- Carries two arms, one above the other, on to which finished film rolls are slid and swung away by hand.
- Heights are from the floor. The column stands on a flange whose top is at 40 mm and whose bore is 80 mm.
- The arms' hubs are 150 mm high, centred at 500 and 1,270 mm. Their 124 mm bores are lined with bronze bushes made to suit the column. Both hubs are lowered on from above.
- Each arm swings 90°, from pointing at the machine clockwise to the front, and must click into place when in line.
- For this each hub has a 16 mm stop screw, 35 mm above its middle, and a sprung 10 mm pin, 35 mm below. Seen from above they sit 135° and 90° anticlockwise from the arm.
- Each arm loads the column with up to 3,000 N at 755 mm from its axis.
- 60 a year.

Three diameters do most of the work: 116 mm at the foot, 108 mm from 425 mm up and 100 mm from 1,195 mm up. Each hub rests on the step below it, so no collars are needed, and the lower hub passes over the thinner top.

With both arms loaded the same way, the moment is 2 × 3,000 N × 755 mm = 4.53 kNm. Just above the lower step that gives 4.53 kNm / 86,400 mm³ = 52 MPa. A thick S355 tube with an 80 mm bore takes this easily and needs no boring of a solid bar.

At each hub a groove 17 mm high and 4.5 mm deep runs through a quarter turn. The stop screw meets its ends, which limits the swing to 90°. At least 5.5 mm of wall remains behind it. A conical dimple, 10 mm across, catches the sprung pin when the arm is in line.

The tube is turned, then milled and drilled. It is painted after welding, with the journals masked.

CAD program (CadQuery, mm):

```python
"""Column. Each hub rests on a step; an arc groove limits its swing and a dimple marks where it is in line."""

import cadquery as cq

sides = (-1, 1)
shaft_z = (500, 1270)
column_top = 1400
column_d = (116, 108, 100)
column_bore = 80
stand_t = 20
swivel = 150
boom_swing = 90
stop_dz = 35
detent_dz = -35
stop_d = 16
stop_turn = 135
stop_groove = (17, 4.5)
dimple_d = 10

edge = 1
bottom = 2 * stand_t
steps = [z - swivel / 2 for z in shaft_z]
r0, r1, r2 = [d / 2 for d in column_d]

column = (
    cq.Workplane("XZ")
    .polyline([
        (column_bore / 2, bottom),
        (r0 - edge, bottom),
        (r0, bottom + edge),
        (r0, steps[0]),
        (r1, steps[0]),
        (r1, steps[1]),
        (r2, steps[1]),
        (r2, column_top - edge),
        (r2 - edge, column_top),
        (column_bore / 2, column_top),
    ])
    .close()
    .revolve(360, (0, 0, 0), (0, 1, 0))
)

for d, z in zip(column_d[1:], shaft_z):
    floor = d / 2 - stop_groove[1]
    low = z + stop_dz - stop_groove[0] / 2
    groove = (
        cq.Workplane("XZ")
        .moveTo((floor + d) / 2, z + stop_dz)
        .rect(d - floor, stop_groove[0])
        .revolve(boom_swing, (0, 0, 0), (0, 1, 0))
        .rotate((0, 0, 0), (0, 0, 1), stop_turn - boom_swing)
    )
    column = column.cut(groove)
    for side, turn in zip(sides, (stop_turn - boom_swing, stop_turn)):
        groove_end = (
            cq.Workplane("XY")
            .box(d - floor, stop_d / 2, stop_groove[0], centered=False)
            .translate((floor, min(0, side * stop_d / 2), low))
            .rotate((0, 0, 0), (0, 0, 1), turn)
        )
        column = column.cut(groove_end)

    dimple = cq.Solid.makeCone(
        0, dimple_d, dimple_d,
        pnt=cq.Vector(0, (d - dimple_d) / 2, z + detent_dz),
        dir=cq.Vector(0, 1, 0),
    )
    cross_hole = cq.Workplane("XZ", origin=(0, 0, z + detent_dz)).circle(3 / 2).extrude(-d)
    column = column.cut(cq.Workplane(obj=dimple)).cut(cross_hole)

result = column
```
